Each wing of a tiny mechanical bird is feathered first and then put on its moving arm. A socket on the wing receives the arm, and must let the bench take the wing off again.

- The arm's foot is a flat steel blade, 0.5 mm thick and 1.3 mm wide, which enters endwise by up to 0.8 mm.
- The wing is a foil, 0.2 mm thick, with a hole of 0.8 mm. It is brass, and bare until its feathers are glued on; they can't stand heat.
- The wing must lean 8° to the blade, so that its tip lies in toward the tail.
- The arm comes out of the body through an opening 2.0 mm wide; the socket moves in and out of its mouth.
- The wing beats up to seven times a second and weighs about 0.05 g without feathers.
- Two per bird, 300 a year.

Soldering the wing straight on its arm would scorch the feathers, so the hot joint and the last joint are kept apart. The socket is soldered into the bare foil; later the blade is held in its slot with shellac, which lets go when warmed.

It is a round stud of C360 brass, 1.5 across, which covers the whole 1.3 blade and passes the body's opening. It leans 8° there, so its inner end clears one side by only 0.16. The slot is 0.54 wide and 0.7 deep. Its walls are nearly 0.5 thick at the floor, but the slant leaves one of them only 0.38 at the mouth. They keep the wing from turning on the blade. The blade stands upright and the slot is open above and below it, so the shellac carries the wing's weight and its beats, and also keeps it from sliding off. With feathers and socket the wing weighs under 1 mN, which is little for shellac on nearly 2 mm² of blade.

The slot is milled at 8° to the stud's axis. That gives the wing its lean without bending foil or arm.

Behind a floor of 0.3, a spigot of 0.77 fits the foil's hole and is as long as the foil is thick. The stud is turned and slotted on the end of the bar, and parted off last, since a loose piece 1.2 long is hard to hold.

The part in CadQuery (millimetres):

```python
"""Wing socket. A slotted stud, which is soldered into the bare wing. The walls of its slot keep the wing from turning on its arm, and shellac holds it up and on."""

import cadquery as cq

SEAT_PLAY = 0.03
THIN = 0.5
WING_LEAN = 8
FOIL = 0.2
WING_SOCKET = (1.5, 0.7, 0.3)
WING_SPIGOT = 0.8

(d, deep, floor), half = WING_SOCKET, THIN / 2 + 0.02

slot = (
    cq.Workplane("XY", origin=(0, 0, -2))
    .box(2 * half, 4, 2, centered=(True, True, False))
    .rotate((0, 0, 0), (0, 1, 0), WING_LEAN)
)

result = (
    cq.Workplane("XY", origin=(0, 0, -deep))
    .circle(d / 2)
    .extrude(deep + floor)
    .faces(">Z")
    .workplane()
    .circle((WING_SPIGOT - SEAT_PLAY) / 2)
    .extrude(FOIL)
    .cut(slot)
)
```
